In each track unit of a toy building-block robot, two parallel beams stand 8.2 mm apart face to face, and this piece fills the gap between them. Two 4.97 mm friction pins, 16 mm apart, run right through it, each with a 6 mm collar reaching 0.7 mm into its inner face and, from about 1.1 mm past the collar, a 4.88 mm waist for the rest of the way through this piece. Another beam begins 4.3 mm above the line of the pins. The child will reuse it in other models, so every point of the 8 mm grid along it must take an unwaisted 4.97 mm friction pin from either face and let its 5.3 mm bead spring out in the last 0.8 mm; pulling a pin out takes about 30 N, use is indoors, and we need 120,000 a year.

The piece is a spacer that must also work as a general building beam. I mould it in ABS, which is stiff and holds the close hole size that a friction pin needs.

It is 7.8 mm thick, which leaves 0.2 mm to each neighbour, 7.4 mm wide and 23.4 mm long. Three 4.9 mm holes at 8 mm pitch make a 4.97 mm pin 0.07 mm tight. The two waisted pins are that tight only beside their collars; their waists have 0.02 mm of play. Each hole has a recess at both faces, 6.2 mm across and 0.8 mm deep, which takes a collar on one side and frees a bead on the other.

The plastic round a hole is 1.25 mm thick. Solid plastic between the holes would be much thicker and would sink, so I core both faces 3 mm deep. That leaves a 1.8 mm web and 1.2 mm side walls. The sides taper by 0.6° from mid-height, so a plain two-plate mould releases it.

CAD program (CadQuery, mm):

```python
"""Beam 3."""

import cadquery as cq

U = 8
DRAFT = 0.6
BEAM_W, BEAM_H = 7.4, 7.8
HOLE, RECESS, RECESS_DEEP, LEAD_IN = 4.9, 6.2, 0.8, 0.3
POCKET_W, POCKET_DEEP = 5, 3


def pin_hole():
    """The standard pin hole along Z, with a recess at each mouth."""
    neck = BEAM_H / 2 - RECESS_DEEP
    upper = [
        (HOLE / 2, neck - LEAD_IN),
        (HOLE / 2 + LEAD_IN / 3, neck),
        (RECESS / 2 - 0.02, neck),
        (RECESS / 2, U / 2),
        (0, U / 2),
    ]
    lower = [(x, -z) for x, z in reversed(upper)]
    return cq.Workplane("XZ").polyline(upper + lower).close().revolve(360, (0, 0), (0, 1))


def beam(count):
    """A beam through a row of holes along Z."""
    length = (count - 1) * U
    holes = [(k * U, 0) for k in range(count)]
    spans = [((k + 0.5) * U, 0) for k in range(count - 1)]

    piece = (
        cq.Workplane("XY")
        .center(length / 2, 0)
        .slot2D(length + BEAM_W, BEAM_W)
        .extrude(BEAM_H / 2, taper=DRAFT)
        .mirror("XY", union=True)
    )
    for x, y in holes:
        piece = piece.cut(pin_hole().translate((x, y, 0)))

    # Both faces are cored out between the holes, down to a web.
    face = cq.Plane(origin=(0, 0, -BEAM_H / 2))
    bosses = (
        cq.Workplane(face)
        .pushPoints(holes)
        .circle(BEAM_W / 2)
        .extrude(POCKET_DEEP, taper=-DRAFT)
    )
    cores = (
        cq.Workplane(face)
        .pushPoints(spans)
        .rect(U - 5.6, POCKET_W)
        .extrude(POCKET_DEEP, taper=DRAFT)
        .cut(bosses)
    )
    return piece.cut(cores).cut(cores.mirror("XY"))


result = beam(3)
```
